Inside a robot's wrist a short shaft takes the drive from a bevel gear to a spur gear. Distances run along its axis from the bevel gears' common apex.

- Bevel gear: 17 mm bore, from 23 to 43.5 mm, with a 0.5 mm shim of 17.1 mm bore behind it. It has 13 teeth of module 4, 9 mm wide, and its mate is alike.
- Two taper roller bearings, 20 mm bore, with cones at 47 to 62 and 72 to 87 mm and a loose spacer between.
- Spur gear: 20 mm bore, from 93 to 113 mm, behind a spacer that starts at 87. It is held by an end washer and one screw, which also clamp the bearings.
- Both gears are driven by 5 × 5 × 16 keys.
- In one position no tool can push the bevel gear on; only the spur gear's end can be reached.
- Torque 40 N m at peak, both ways, at 1,150 rpm, in grease.
- 1,200 a year.

Everything but the bevel gear goes on from one end, so the shaft has a single collar, 25 mm across and 3 wide, at 44 to 47 mm. The shim lies on one side of it and the first bearing on the other. The long side is 20 mm throughout, ground 0.012 over for the cones; the short side is ground to 17.02, so the bevel gear sits tight.

The shaft ends at 112 mm, 1 mm inside the spur gear, so that the washer presses on the gear and clamps the whole stack.

It is drilled through at 6.8 mm. A rod passed from the spur gear's end then draws the bevel gear on. The same hole is tapped M8 for the clamping screw.

The weakest place is the keyway in the 17 mm end. Taking 17 − 3 = 14 mm with the hole through it, 40 N m gives about 80 MPa in shear. The bevel gear also bends the shaft. The middle of its teeth lies 22.8 mm from the axis and as far from the apex, so they push with 40 N m / 22.8 mm = 1,750 N, 18.7 mm beyond the keyway's inner end. That makes 33 N m, or about 130 MPa, and 190 MPa together with the shear. Quenched and tempered 42CrMo4 yields only at about 750 MPa, but the bending reverses at every turn, so fatigue decides. On the full 17 mm the bending is 70 MPa and the shear 43. With notch factors of about 3 and 1.8 for a keyway under a tight hub they come to some 250 MPa, half of the 500 that a smooth bar of this steel stands. It is turned from bar, the keyways are milled, and the seats are ground last.

In a plain corner between the 17 mm seat and the collar a grinding wheel leaves a radius. The shim, only 0.08 mm wider than the seat, would ride on it: a radius of 0.4 mm would hold it some 0.2 mm off the collar and put the bevel gear's mesh out. So that corner has an undercut DIN 509 F 0.4 × 0.2. It takes up the last 2 mm of the seat and goes 0.1 mm into the collar, which leaves the shim a flat face from 18.8 to 24 mm across.

The undercut is a notch too, and the bending is greater there: 1,750 N × 21.2 mm = 37 N m. On its 16.6 mm, less the hole, that makes 85 MPa, and the shear is 46. Its radius begins 2.2 mm past the keyway's end, over five times its own size, so the two notches are reckoned apart. With factors of about 2.4 and 1.8 the undercut also comes to some 250 MPa, no worse than the keyway.

The part in CadQuery (millimetres):

```python
"""Cross shaft."""

import cadquery as cq

TAP_DRILL = {3: 2.5, 4: 3.3, 5: 4.2, 6: 5, 8: 6.8, 10: 8.5, 12: 10.2, 16: 14, 20: 17.5, 24: 21}

CROSS_BEARING = (20, 42, 15)
TIGHT = 0.02
RING_FIT = 0.012
CROSS_SEAT = 47
SHOULDER_6 = 44
START, END = 23, 112
LEAD = 0.5
GEAR_R = (17 + TIGHT) / 2
COLLAR_R = 25 / 2
BEARING_R = (CROSS_BEARING[0] + RING_FIT) / 2
UNDERCUT = [(0.2, -2.75), (-0.2, -1.25), (-0.2, 0.155), (1.4, -0.07)]  # DIN 509 F 0.4 x 0.2, so that the shim lies flat: corners out from the mitre gear's seat and into the collar
UNDERCUT_FILLET = 0.4
CROSS_KEY, KEY_SINK, CROSS_KEY_AT = (5, 5, 16), 3, ((33.5, 17), (101, 20))  # DIN 6885; its middle and the shaft there

# the stepped shaft, with a lead-in at each corner that looks to an end
shaft = (
    cq.Workplane("XZ")
    .polyline([
        (0, START),
        (GEAR_R - LEAD, START),
        (GEAR_R, START + LEAD),
        (GEAR_R, SHOULDER_6),
        (COLLAR_R - LEAD, SHOULDER_6),
        (COLLAR_R, SHOULDER_6 + LEAD),
        (COLLAR_R, CROSS_SEAT - LEAD),
        (COLLAR_R - LEAD, CROSS_SEAT),
        (BEARING_R, CROSS_SEAT),
        (BEARING_R, END - LEAD),
        (BEARING_R - LEAD, END),
        (0, END),
    ])
    .close()
    .revolve(360, (0, 0, 0), (0, 1, 0))
)

undercut = (
    cq.Workplane("XZ")
    .polyline([(GEAR_R + u, SHOULDER_6 + v) for u, v in UNDERCUT])
    .close()
    .revolve(360, (0, 0, 0), (0, 1, 0))
    .edges(">Z")
    .fillet(UNDERCUT_FILLET)
)
shaft = shaft.cut(undercut)

# a rod through the shaft draws the mitre gear on
shaft = (
    shaft.faces(">Z")
    .workplane(origin=(0, 0, END))
    .cboreHole(TAP_DRILL[8], 8, 16)
)

for z, diameter in CROSS_KEY_AT:
    keyseat = (
        cq.Workplane("YZ", origin=(diameter / 2 - KEY_SINK, 0, z))
        .slot2D(CROSS_KEY[2], CROSS_KEY[0], 90)
        .extrude(CROSS_KEY[1])
    )
    shaft = shaft.cut(keyseat)

result = shaft
```
